Users of a robot connect their gripper's hoses and wires beside its elbow. They need a panel there that faces forward.

Datum: elbow axis; −x forward, −y to the near side, z up.
- Mounting pad on the elbow: face y = −120, from x = −62 to 6 and z = 132 to 288; M6 threads can be put in it.
- To hold: eleven M16 bulkhead unions (nuts 21 mm across flats) and one M32 signal socket (nut 38 mm). They reach up to 40 mm behind the panel.
- A motor 130 mm square lies on the elbow axis and reaches to y = −193. Nothing may touch it.
- Hoses tug at the fittings as the arm moves.
- Coolant mist; painted. Number: 60 a year.

The pad looks sideways and the fittings must look forward, so one bend solves it: an angle of 4 mm S235, laser cut and folded. One leg lies on the pad with four M6 screws, 33 mm apart across and 120 mm in height. That height resists hoses that tug up or down. A tug straight forward pries the leg about the pad's front edge, and the rear pair of screws, 50 mm behind that edge, holds it: 100 N on a union 112 mm out from the pad loads each of the two with little over 100 N, which an M6 bears easily. The other leg is the panel, 132 mm wide and 300 mm high.

The panel's back lies at x = −72, 7 mm ahead of the motor. The mounting leg would run into the motor, so the sheet is cut away there up to z = 110.

The unions sit at least 35 mm apart, which leaves room for a spanner on 21 mm nuts. Those low on the panel lie above the motor or beyond its end, since their threads reach back past its front. The M32 socket has the middle of the panel to itself.

All holes are cut with the outline, so twelve fittings cost no drilling.

The part in FreeCAD (millimetres):

```python
"""Fitting plate."""

import math
import FreeCAD as App
import Part
from FreeCAD import Vector

X, Y, Z = Vector(1, 0, 0), Vector(0, 1, 0), Vector(0, 0, 1)
CLEAR = {3: 3.4, 4: 4.5, 5: 5.5, 6: 6.6, 8: 9, 10: 11, 12: 13.5, 16: 17.5, 20: 22}
PANEL_X, PANEL_Y0, PANEL_Y1, PANEL_Z0, PANEL_Z1, FITTING_PLATE_T = -74, -120, -252, 35, 335, 4
FITTING_SCREWS = [(x, z) for x in (-45, -12) for z in (150, 270)]
FITTINGS = [(-185, 275), (-232, 280), (-185, 225), (-232, 228), (-190, 115), (-232, 115), (-190, 80), (-232, 80), (-210, 50), (-195, 312),
            (-232, 316)]
USER_SOCKET = (-215, 175)


def folded(path, z, t):
    """The section of sheet that is folded along a middle line, with an inside radius of one thickness and a half."""
    (x_end, y_mid), (x_mid, _), (_, y_end) = path
    inside, outside = 1.5 * t, 2.5 * t
    centre = Vector(x_mid - t / 2 + outside, y_mid + t / 2 - outside, z)
    diagonal = Vector(-math.sqrt(0.5), math.sqrt(0.5), 0)

    a = Vector(x_end, y_mid + t / 2, z)
    b = centre + Y * outside
    c = centre - X * outside
    d = Vector(x_mid - t / 2, y_end, z)
    e = Vector(x_mid + t / 2, y_end, z)
    f = centre - X * inside
    g = centre + Y * inside
    h = Vector(x_end, y_mid - t / 2, z)
    edges = [
        Part.LineSegment(a, b).toShape(),
        Part.Arc(b, centre + diagonal * outside, c).toShape(),
        Part.LineSegment(c, d).toShape(),
        Part.LineSegment(d, e).toShape(),
        Part.LineSegment(e, f).toShape(),
        Part.Arc(f, centre + diagonal * inside, g).toShape(),
        Part.LineSegment(g, h).toShape(),
        Part.LineSegment(h, a).toShape(),
    ]
    return Part.Face(Part.Wire(edges))


def block(x0, x1, y0, y1, z0, z1):
    """A box between bounds."""
    return Part.makeBox(x1 - x0, y1 - y0, z1 - z0, Vector(x0, y0, z0))


def bore(at, way, d, depth):
    """A bore through the sheet from the face whose outward normal is way, 1 mm over at both ends."""
    return Part.makeCylinder(d / 2, depth + 2, at + way, way * -1)


FITTING_PATH = [(2, PANEL_Y0 - FITTING_PLATE_T / 2), (PANEL_X, PANEL_Y0 - FITTING_PLATE_T / 2), (PANEL_X, PANEL_Y1)]

front = PANEL_X - FITTING_PLATE_T / 2
plate = folded(FITTING_PATH, PANEL_Z0, FITTING_PLATE_T).extrude(Z * (PANEL_Z1 - PANEL_Z0))
plate = plate.cut(block(-100, 10, -155, -110, PANEL_Z0 - 1, 110))  # clears the motor on the elbow axis

bores = [bore(Vector(x, PANEL_Y0, z), Y, CLEAR[6], FITTING_PLATE_T) for x, z in FITTING_SCREWS]
bores += [bore(Vector(front, y, z), X * -1, 16.5, FITTING_PLATE_T) for y, z in FITTINGS]
bores.append(bore(Vector(front, *USER_SOCKET), X * -1, 32.5, FITTING_PLATE_T))
plate = plate.cut(bores)

result = plate.removeSplitter()
Part.show(result)
```
